In a load bank, four bundles of silicone leads run over the top of a sheet-metal air duct, and three of them on down its front. This part carries them on each of the two faces.
- The bundles run side by side, up to 24 mm across, at 50 mm centres.
- Keep them off the duct's wall, and hold each with cable ties at least every 200 mm. It must be possible to thread a tie with the part already in place.
- The duct's faces are of 1.2 mm galvanised sheet: 760 mm along the leads on top, 780 mm on the front. The top is flat. The front's upper and lower edges are folded outward and stand 18.8 mm proud, with 775 mm flat between them.
- Heater trays are drawn out past the front, 110 mm to the right of the middle of the four bundles.
- The unit is shaken on the road. Air round the leads may reach 66 °C.
- 400 a year.

Ties need free space behind the surface they hold to, so this is a shallow bridge and not a flat strip. A tray 200 x 700 mm is folded down 15 mm along all four sides, and the folds stand on the duct. That leaves 13.8 mm underneath to pass a tie.

The 200 mm width takes four lanes at 50 mm and stays 10 mm clear of the path of the heater trays. The 700 mm length fits both duct faces, on the front between the folded edges. These stand 3.8 mm higher than the tray, so the bundles must bow out round the upper one.

Each lane has five pairs of slots, 160 mm apart along the leads. The slots of a pair are 18 mm apart, so a tie draws the bundle down onto the metal between them. Each slot is 4 x 8 mm, long in the direction of the leads to suit a tie's width.

It is laser cut and folded from the same 1.2 mm galvanised steel as the duct, so it can be tack welded on along the edges of its folds and needs no paint.

The long sides alone would carry the tray, but the bundles bend away over its two ends. Silicone tears easily, and on the road a bare cut edge there could cut through to a live core. So the ends are folded down too, and the bundles lie on a smooth bend of 2.4 mm radius. The small open corners are 10 mm clear of the outer bundles. The slots are deburred before folding, as the ties draw the bundles down onto them.

The part in build123d (millimetres):

```python
"""Lead tray. Keeps the load leads off the duct's wall, in four lanes; each tie goes through a pair of slots."""

import math
from build123d import *

THIN = 1.2
TRAY_COUNT = 4
TIE_SLOT = (4, 8)
LEAD_TRAY_W = 200
LEAD_TRAY_L = 700
LEAD_TRAY_H = 15
LANE_PITCH = 50
LANE_BRIDGE = 18
LANE_TIES = (160, 5)


def folded(points, t, plane):
    """The section of a sheet whose middle line runs through the points; each inside radius is one thickness."""
    line = [Vector(*point) for point in points]
    ways = [(b - a).normalized() for a, b in zip(line, line[1:])]
    lefts = [Vector(-way.Y, way.X) for way in (ways[0], *ways, ways[-1])]
    mitres = [(a + b) * (t / 2 / (1 + a.dot(b))) for a, b in zip(lefts, lefts[1:])]
    with BuildSketch(plane) as section:
        Polygon(*[p - m for p, m in zip(line, mitres)], *[p + m for p, m in zip(line, mitres)][::-1], align=None)
        for k in range(1, len(line) - 1):
            inward = mitres[k] * math.copysign(1, ways[k - 1].cross(ways[k]).Z)
            fillet(section.vertices().sort_by_distance(line[k] + inward)[0], t)
            fillet(section.vertices().sort_by_distance(line[k] - inward)[0], 2 * t)
    return section.sketch


def flange(start, end, t, height, way=-1):
    """A square fold on the edge of a sheet that lies under z = 0, left of the line from start to end. The height is outside; way 1 folds it up."""
    along = Vector(*end) - Vector(*start)
    plane = Plane(start, x_dir=(along.Y, -along.X, 0), z_dir=-along)
    tip = height - t if way > 0 else -height
    with BuildPart() as piece:
        extrude(folded([(-t, -t / 2), (1.5 * t, -t / 2), (1.5 * t, tip)], t, plane), amount=along.length, dir=along.normalized())
    return piece.part


def pan(width, height, t, depth=0, sides="", way=-1):
    """A sheet of those outside sizes under z = 0, folded at the sides named: Left, Right, Top, Bottom."""
    left, right = -width / 2 + 2 * t * ("L" in sides), width / 2 - 2 * t * ("R" in sides)
    bottom, top = -height / 2 + 2 * t * ("B" in sides), height / 2 - 2 * t * ("T" in sides)
    corners = [(left, bottom), (right, bottom), (right, top), (left, top)]
    with BuildPart() as piece:
        with BuildSketch():
            Polygon(*corners, align=None)
        extrude(amount=-t)
        for side, start, end in zip("BRTL", corners, corners[1:] + corners[:1]):
            if side in sides:
                add(flange(start, end, t, depth, way))
    return piece.part


with BuildPart() as piece:
    add(pan(LEAD_TRAY_W, LEAD_TRAY_L, THIN, LEAD_TRAY_H, "LRTB"))  # the leads bend away over the folded ends
    with BuildSketch():
        with GridLocations(LANE_PITCH, LANE_TIES[0], TRAY_COUNT, LANE_TIES[1]), GridLocations(LANE_BRIDGE, 0, 2, 1):
            RectangleRounded(*TIE_SLOT, 1)  # deburred, as the leads are drawn down onto them
    extrude(amount=-THIN, mode=Mode.SUBTRACT)

result = piece.part
```
